Each side of a delivery robot has a rocking beam that holds the drive wheel and the front caster's arm. Datum: the wheel axle, y rearward, z up, x from the beam's middle; mm.

- Hub axle: 16 mm with flats 12 apart, held from below by a cap 48 long and 10 thick, with M6 screws at x ±8, y ±16. Peak torque 25.5 N m.
- Pivot at y -60, z 10: two bushes, 20 mm seats, 14 long, 2 mm flanges. The pin leaves 36.3 over the flanges.
- Caster arm: underside at z 30, M6 at x ±8, y -102 and -78.
- Tie rod: M8 screw at y -37, z 49, from either side, on 14 x 1 shims; ball centre at x 12.5, ball 12 wide; 2.2 kN for a moment.
- Buffers, 20 mm, at y 38: faces at z -20 and 40; 700 N.
- A 75 mm caster wheel swivels about x 25, y -155, trail 20, axle at z -32.5.
- One piece for both sides; 400 a year.

Everything hangs on how accurately axle, pivot and rod lie to each other, so I mill them in one block of 6061-T6, from below, from above and then from both sides. Both bush seats are reamed in one pass.

The beam is 32 mm wide, which leaves 0.3 mm of end play between the bush flanges and the pin's ends. At 40 mm high, it keeps 10 mm above and below the 20 mm bore. Stress is low: a buffer's 700 N at 38 mm gives 9 MPa over the axle channel, where 24 mm of height remains.

The axle's upper flat seats in a 16.2 mm channel. The cap's pocket is 0.5 mm deeper than the cap can reach once it meets the axle, so the screws clamp the flats and not the beam.

A horn, 13 x 24 mm, takes the rod. At its foot 2.2 kN x 19 mm bends it with 34 MPa, and the ball's offset of 12.5 mm twists it with about 28 MPa. It is threaded right through, with a shim seat on each face, so the same piece serves left and right. A step under the nose, 8 x 7 mm, lets the caster wheel swing past.

The part in FreeCAD (millimetres):

```python
"""Carrier. The rocker's beam. y = 0 is the hub's axle; z = 0 is the beam's underside, 10 below the axle.

AXLE_Z, CASTER_H, CARRIER_Z and the heights in EYES count from the floor.
"""

import math
import FreeCAD as App
import Part
from FreeCAD import Vector

PITCH = {3: 0.5, 4: 0.7, 5: 0.8, 6: 1, 8: 1.25}


def pair(x, y):
    return [(-x, y), (x, y)]


def four(x, y, cx=0, cy=0):
    return [(cx + i * x, cy + j * y) for j in (-1, 1) for i in (-1, 1)]


WHEEL_D = 140
AXLE_Z = WHEEL_D / 2
AXLE_D = 16
AXLE_FLATS = 12
PIVOT_Y = -60  # nearer the axle than the front caster: the drive wheels carry about half of the weight, empty or laden
CARRIER_W = 32
CARRIER_H = 40
CARRIER_R = 6
CARRIER_NOSE, CARRIER_TAIL, NOSE_STEP = -109, 52, (8, 7)  # the step under the nose lets the caster swing past
CAP_L = 48
CAP_GAP = 0.5
CAP_SCREWS, CAP_THREAD = four(8, 16), 15
ARM_SCREWS, ARM_THREAD = pair(8, -102) + pair(8, -78), 14
HINGE_Y = 192
HORN, HORN_R, HORN_TOP, ROOT_R = (13, 24), 3, 10, 1.5  # the rod's screw goes in from either side
EYES = [(-37, 119), (HINGE_Y, 154)]  # y and height of the tie rod's ends: the first on this horn, the second on the rear caster's hinged arm
SHIM_T = 1
SHIM_SEAT = 14.2
BUSH_SEAT = 20
CASTER_H = 100
LEAD_IN = 0.5
CARRIER_Z = CASTER_H - CARRIER_H
X = Vector(1, 0, 0)


def up(points, z):
    return [Vector(x, y, z) for x, y in points]


def rounded_block(width, length, height, r, y, z):
    """A block with rounded upright edges, centred on x = 0, from y and z upward."""
    block = Part.makeBox(width, length, height, Vector(-width / 2, y, z))
    upright = [e for e in block.Edges if abs(e.Vertexes[0].Z - e.Vertexes[1].Z) > height / 2]
    return block.makeFillet(r, upright)


def tapped_blind(d, thread):
    """A blind tapped hole from z = 0 downward: chamfer, thread, tap drill and its point."""
    core, deep = tap_drill(d) / 2, thread + 3 * PITCH[d]
    point = core / math.tan(math.radians(59))
    return Part.makeCone(d / 2, d / 2 + LEAD_IN, LEAD_IN, Vector(0, 0, -LEAD_IN)).multiFuse([
        Part.makeCylinder(d / 2, thread - LEAD_IN, Vector(0, 0, -thread)),
        Part.makeCylinder(core, deep - thread, Vector(0, 0, -deep)),
        Part.makeCone(0, core, point, Vector(0, 0, -deep - point)),
    ])


def tap_drill(d):
    return {3: 2.5, 4: 3.3, 5: 4.2, 6: 5, 8: 6.8}[d]


CAP_SEAT = AXLE_Z - AXLE_FLATS / 2 + CAP_GAP - CARRIER_Z
AXLE_SEAT = AXLE_Z + AXLE_FLATS / 2 - CARRIER_Z
CAP_POCKET, AXLE_CHANNEL = CAP_L + 2, AXLE_D + 0.2


def bore_across(piece, d, width, y, z):
    """A bore along x through the piece, with a lead-in at both ends."""
    r, end = d / 2, width / 2
    bore = Part.makeCylinder(r, width - 2 * LEAD_IN, Vector(-end + LEAD_IN, y, z), X).multiFuse([
        Part.makeCone(r + LEAD_IN, r, LEAD_IN, Vector(-end, y, z), X),
        Part.makeCone(r, r + LEAD_IN, LEAD_IN, Vector(end - LEAD_IN, y, z), X),
    ])
    return piece.cut(bore)


def tap(piece, places, d, depth):
    """Blind tapped holes in the piece, each downward from its place."""
    hole = tapped_blind(d, depth)
    for place in places:
        piece = piece.cut(hole.translated(place))
    return piece


def horn(piece, foot, y, z):
    """A lever on the piece's top face at height foot, tapped across for the rod's screw at y, z, with a shim's seat in each side."""
    lever = rounded_block(HORN[0], HORN[1], z + HORN_TOP - foot, HORN_R, y - HORN[1] / 2, foot)
    lever = lever.cut(Part.makeCylinder(4, HORN[0], Vector(-HORN[0] / 2, y, z), X))  # M8
    for x in (-HORN[0] / 2, HORN[0] / 2 - SHIM_T):
        lever = lever.cut(Part.makeCylinder(SHIM_SEAT / 2, SHIM_T, Vector(x, y, z), X))
    piece = piece.fuse(lever).removeSplitter()
    root = [
        e for e in piece.Edges
        if abs(e.CenterOfMass.z - foot) < 0.1
        and abs(e.CenterOfMass.y - y) < HORN[1] / 2 + 0.1
        and abs(e.CenterOfMass.x) < HORN[0] / 2 + 0.1
    ]
    return piece.makeFillet(ROOT_R, root)


piece = rounded_block(CARRIER_W, CARRIER_TAIL - CARRIER_NOSE, CARRIER_H, CARRIER_R, CARRIER_NOSE, 0)
piece = horn(piece, CARRIER_H, EYES[0][0], EYES[0][1] - CARRIER_Z)
piece = piece.cut(Part.makeBox(CARRIER_W, *NOSE_STEP, Vector(-CARRIER_W / 2, CARRIER_NOSE, 0)))
piece = piece.cut(Part.makeBox(CARRIER_W, CAP_POCKET, CAP_SEAT, Vector(-CARRIER_W / 2, -CAP_POCKET / 2, 0)))
piece = piece.cut(Part.makeBox(CARRIER_W, AXLE_CHANNEL, AXLE_SEAT, Vector(-CARRIER_W / 2, -AXLE_CHANNEL / 2, 0)))  # takes the 16 mm axle by its upper flat
for place in up(CAP_SCREWS, CAP_SEAT):
    piece = piece.cut(Part.makeCylinder(3, CAP_THREAD, place))
    piece = piece.cut(Part.makeCylinder(tap_drill(6) / 2, CARRIER_H, place))
piece = bore_across(piece, BUSH_SEAT, CARRIER_W, PIVOT_Y, CARRIER_H / 2)
piece = tap(piece, up(ARM_SCREWS, CARRIER_H), 6, ARM_THREAD)

result = piece.removeSplitter()
Part.show(result)
```
